Six small gear trains in a floor robot need the same middle reduction gear, 1,200,000 a year. It turns greased on a fixed 3 mm steel pin between thrust faces 11.0 mm apart. Measured from the first face, the output wheel it drives covers at least 0.5 to 5.8 mm: module 0.8, with 43 teeth at 22.4 mm centres or 33 teeth at 18.4 mm. The input pinion covers at least 6.5 to 10.9 mm: module 0.6, with 13 teeth at 19.5 mm or 18 teeth at 21.0 mm. Teeth are 20° involutes; pinions are shifted out by 0.3 module and wheels in by as much. The heaviest train puts a peak of 0.30 N m through the gear.

The centre distances leave 52 teeth of module 0.6 on the input side and 13 of module 0.8 on the output side. Both sets are moulded as one piece in acetal, which runs well on a greased steel pin and needs no machining at this volume.

The output teeth are 6.6 mm long, so they cover the driven wheel. The peak gives 0.30 N m / 5.2 mm = 58 N there. Over the 5.3 mm of face that is always shared, with a form factor of about 0.35, that is 58 / (5.3 × 0.8 × 0.35) = 39 MPa, acceptable for short peaks. The input wheel carries only 19 N, so 4 mm of face is enough.

Overall length is 10.6 mm, which leaves 0.4 mm of end play. The bore is 3.2 mm for a free fit with grease. A recess 1.8 mm deep thins the web to 2.2 mm, so that the disc is not one thick slab that shrinks unevenly and pulls the teeth out of round.

The model, in build123d:

```python
"""Second gear."""

import math
from functools import cache
from build123d import *

PIN_RUN = 3.2
LEAD_IN = 0.4
SHIFT, BACKLASH = 0.3, 0.12
SECOND_WHEEL = (0.6, 52)
SECOND_PINION = (0.8, 13)


def polar(r, angle, about=(0, 0)):
    return (about[0] + r * math.cos(math.radians(angle)), about[1] + r * math.sin(math.radians(angle)))


def circle(d, at=(0, 0)):
    return Pos(*at) * Face(Wire.make_circle(d / 2))


def teeth(gear, shift, first=0, last=None):
    """Involute teeth of 20 degrees, the first along +x; first and last limit them to a sector, closed through the centre."""
    module, count = gear
    pitch, pressure = module * count / 2, math.radians(20)
    base, tip, root = pitch * math.cos(pressure), pitch + module * (1 + shift), pitch - module * (1.25 - shift)
    thickness = module * (math.pi / 2 + 2 * shift * math.tan(pressure) - BACKLASH * 0.75)

    def half(r):
        roll = math.acos(min(base / r, 1))
        return math.degrees(thickness / 2 / pitch + math.tan(pressure) - pressure - math.tan(roll) + roll)

    start = max(base, root)
    flank = [(r, half(r)) for r in (start, (start + tip) / 2, tip)]
    edges, numbers = [], range(first, count if last is None else last + 1)
    for k in numbers:
        a, b = 360 * k / count, 360 * (k + 1) / count
        edges += [Edge.make_three_point_arc(*(polar(r, a + side * h) for r, h in flank)) for side in (-1, 1)]
        edges.append(Edge.make_line(polar(tip, a - half(tip)), polar(tip, a + half(tip))))
        if last is None or k < last:
            ends = polar(start, a + half(start)), polar(start, b - half(start))
            edges.append(Edge.make_three_point_arc(ends[0], polar(min(root, start - 0.04), (a + b) / 2), ends[1]))
    if last is not None:
        edges += [Edge.make_line((0, 0), polar(start, 360 * k / count + side * half(start))) for k, side in ((first, -1), (last, 1))]
    face = Face(Wire(edges))
    return face if face.normal_at().Z > 0 else -face


def drafted(plans, z0, z1, draft=0.6, on=Plane.XY):
    """Solids from plans at level z0 to level z1 of a plane, narrowing on the way by the draft."""
    solids = []
    for face in (face for plan in (plans if isinstance(plans, list) else [plans]) for face in plan.faces()):
        solid = Solid.extrude(Pos(0, 0, z0) * face, (0, 0, z1 - z0))
        if draft:
            sides = [f for f in solid.faces() if abs(f.normal_at().Z) < 0.5]
            solid = solid.draft(sides, Plane((0, 0, z0), z_dir=(0, 0, z1 - z0)), draft)
        solids.append(solid if on is Plane.XY else solid.transform_shape(on.reverse_transform))
    return solids


def boss(plans, z0, z1, draft=0.6, on=Plane.XY):
    add(drafted(plans, z0, z1, draft, on))


def pocket(plans, z0, z1, draft=0.6, on=Plane.XY):
    add(drafted(plans, z0, z1, draft, on), mode=Mode.SUBTRACT)


def turned(profile, at=(0, 0)):
    """A solid of revolution about an upright axis; profile: (r, z)."""
    return Solid.revolve(Face(Wire.make_polygon([(at[0] + r, at[1], z) for r, z in profile])), 360, Axis((*at, 0), (0, 0, 1)))


def seats(d, places, z0, z1, draft=0):
    """Holes for pins, shafts, bushes and bearings, with a lead-in at their mouths at z0."""
    lead = z0 + math.copysign(LEAD_IN, z1 - z0)
    end = d / 2 - abs(z1 - lead) * math.tan(math.radians(draft))
    add([turned([(0, z0), (d / 2 + LEAD_IN, z0), (d / 2, lead), (end, z1), (0, z1)], at) for at in places], mode=Mode.SUBTRACT)


def wheel_teeth(gear):
    """A wheel with a gap toward -x, where its pinion stands."""
    return Rot(0, 0, 0 if gear[1] % 2 else 180 / gear[1]) * teeth(gear, -SHIFT)


def ring(inner, outer, at=(0, 0)):
    return circle(outer, at) - circle(inner, at)


@cache
def make_second_gear():
    with BuildPart() as gear:
        boss(teeth(SECOND_PINION, SHIFT), 0, 6.6, 0)
        boss(wheel_teeth(SECOND_WHEEL), 6.6, 10.6, 0)
        pocket(ring(8, 25.6), 10.6, 8.8, 0)
        seats(PIN_RUN, [(0, 0)], 0, 10.6)
    return gear.part


result = make_second_gear()
```
